- Purpose: one of the two members of a V that carries a field robot's wheel, between an inner and an outer pivot eye.
- Datum: x outward from the inner pivots' axis, y along that axis from the V's midline.
- The inner eye offers a flat at x = 11.5, centred on y = 115, 25 mm high and 38.8 long. The outer eye offers a parallel flat at x = 221.5, 25 high and 80.8 long. This leg meets it at y = 18 and its mirror image at y = −18.
- A damper seat is welded on top between x = 112 and 172, and a 20 mm cross tube, coped to fit, at x = 75.
- In the worst jolt the nearer leg is bent by about 107 N·m under the damper.
- Mud, water and stones.
- Sixteen a year.

The leg is bent under the damper and pulled or pushed by the wheel, so a round tube suits it. The flats are 25 mm high, and a 25 mm tube just fills them. Above and below, the weld runs onto the eye's round.

With a 2 mm wall the section modulus is 770 mm³, so 107 N·m gives 139 MPa. S235 yields at 235, which leaves room for the smaller axial loads.

Between the two flats the axis runs 210 mm outward and 97 inward. That makes it 231.3 mm long, at 24.8°. Because the flats are parallel, both ends get the same mitre, and the saw is set once for all sixteen. No coping is needed.

The welds close the tube at both ends. A 3 mm hole at mid-length lets hot gas out during welding and coating. It lies at mid-height on the tube's flank, where bending hardly stresses the wall. Left open there, it would let in water that cannot all drain and rusts the wall from inside, so a drop of polyurethane sealant closes it after coating.

The model, in OpenSCAD:

```openscad
// Wishbone leg.
//
// Drawn along Z, its axis, from the middle of the inner eye's flat (x = 11.5, y = 115 in the brief). X points sideways, away from the V's midline.

$fn = 96;

PIVOT_Y = 115;
WISHBONE = 233;
WISH_D = 25;
WISH_WALL = 2;
LEG_Y = 18;
EYE_FLAT = 11.5;

leg_run = [WISHBONE - 2 * EYE_FLAT, PIVOT_Y - LEG_Y];
LEG_L = norm(leg_run);
LEG_ANGLE = atan2(leg_run[1], leg_run[0]);
VENT_D = 3;
eps = 0.01;

// A plain ring.
module sleeve(outside, inside, length) {
    linear_extrude(height = length)
        difference() {
            circle(d = outside);
            circle(d = inside);
        }
}

// Slopes the ends of a shape along Z, down toward +X.
module mitred(angle) {
    multmatrix([
        [1, 0, 0, 0],
        [0, 1, 0, 0],
        [-tan(angle), 0, 1, 0],
        [0, 0, 0, 1]
    ])
        children();
}

module wishbone_leg() {
    difference() {
        mitred(LEG_ANGLE)
            sleeve(WISH_D, WISH_D - 2 * WISH_WALL, LEG_L);

        // vents the weldment; closed with sealant after coating
        translate([WISH_D / 2 - WISH_WALL - 1, 0, LEG_L / 2])
            rotate([0, 90, 0])
                cylinder(d = VENT_D, h = WISH_WALL + 1 + eps);
    }
}

wishbone_leg();
```
